The two main joints of every robot finger need a journal: ten in each hand, 10,000 a year.

An aluminium plate, 3.04 mm thick and up to 0.15 off, swings on it through 74° at most. The plate's bore is reamed to 4.00 mm and closes to 3.99 when anodised; its mouth has a 0.3 mm countersink on the side where the journal enters. An M2.5 screw runs through the middle, with a 6 mm washer and a locknut on the far side.

The nut must be fully tight and the joint still free. The swinging plate must never rub on the neighbouring plate against which the journal is clamped. The worst radial load is about 90 N, when a blocked finger stalls its servo. Nobody will oil it.

The screw has to clamp something other than the moving plate, so the journal is a sleeve longer than the plate is thick: 3.34 mm against 3.04. That leaves 0.3 of end play, and still half of it if the plate is 0.15 over.

A flange, 7 mm across and 0.8 thick, keeps the two plates apart and steadies the joint sideways. The washer does the same at the other end.

The sleeve is 3.94 mm across, 0.05 under the anodised bore. The countersink leaves 2.74 mm of the bore to run on, and the taper at the sleeve's end takes another 0.3 when the plate lies against the washer. At 90 N the pressure is then 90 / (3.94 × 2.44) = 9.4 MPa, light for dry brass at this slow swing.

Free-cutting C360 is turned from bar in one chucking and parted off, which suits 10,000 a year. The hole is 2.6 mm, close on the M2.5 screw, because it also centres the joint. A taper at the sleeve's end, 0.15 deep and 0.3 long, helps it into the bore.

The model, in CadQuery:

```python
"""Phalanx bush."""

import cadquery as cq

PLATE = 3.04  # thickness of the swinging plate
COAT = 0.01  # anodising; half of it grows outward, so it closes a hole by its thickness
BORE = 4
RUN_PLAY = 0.05
END_PLAY = 0.3
SLEEVE_D = BORE - COAT - RUN_PLAY
FLANGE_D, FLANGE_T, BUSH_HOLE, BUSH_LEAD_IN = 7, 0.8, 2.6, (0.15, 0.3)  # lead-in: deep, long
PLATE_SLEEVE = PLATE + END_PLAY
sleeve_l = PLATE_SLEEVE

hole, sleeve, length, (deep, long) = BUSH_HOLE / 2, SLEEVE_D / 2, FLANGE_T + sleeve_l, BUSH_LEAD_IN

result = (
    cq.Workplane("XZ")
    .polyline([
        (hole, 0),
        (FLANGE_D / 2, 0),
        (FLANGE_D / 2, FLANGE_T),
        (sleeve, FLANGE_T),
        (sleeve, length - long),
        (sleeve - deep, length),
        (hole, length),
    ])
    .close()
    .revolve(360, (0, 0, 0), (0, 1, 0))
)
```
